The dirt bucket of a floor sweeper slides in from behind and has a 16 mm tube handle, whose rear side lies level with the machine's rear face; two of these latches keep it in, each turning on an M8 screw in that face, 60 mm above the tube's middle. A gloved hand swings the latch down behind the tube, or a quarter turn aside to free it, and a spring washer under the screw's head holds it where it is left. The full bucket and its squeezed seal push back with about 120 N, which one latch must bear if the other is forgotten; 200 are needed a year.

The tube's lower side is 68 mm below the screw, so the latch reaches 74 mm down and covers it with 6 mm to spare. Its end is folded out to a lip that stands 26 mm from the rear face, which a gloved finger can find and push.

The worst case is 120 N on one latch, 60 mm from the screw: 7.2 Nm. The weakest section is beside the 8.4 mm hole, where a strip 26 mm wide and 4 mm thick keeps 47 mm³. That gives 153 MPa, inside the 235 MPa of S235. Above the screw the strip runs on for 14 mm and bears on the rear face, so the pull does not tip it.

One laser cut and one bend make it. Tumbling breaks the edges for the hand, and then it is powder-coated.

CAD program (CadQuery, mm):

```python
"""Bucket latch. Turns down behind the bucket's handle.

Its origin is on the screw's axis, in the machine's rear face; y points up and z out of that face."""

import cadquery as cq

BEND_R = 4
LATCH_T = 4

outer_r = BEND_R + LATCH_T

part = (
    cq.Workplane("YZ")
    .moveTo(-74, 26)
    .lineTo(-74, outer_r)
    .tangentArcPoint((-74 + outer_r, 0), relative=False)
    .lineTo(14, 0)
    .lineTo(14, LATCH_T)
    .lineTo(-74 + outer_r, LATCH_T)
    .tangentArcPoint((-74 + LATCH_T, outer_r), relative=False)
    .lineTo(-74 + LATCH_T, 26)
    .close()
    .extrude(13, both=True)
)
part = part.cut(cq.Workplane("XY").circle(4.2).extrude(LATCH_T))

result = part
```
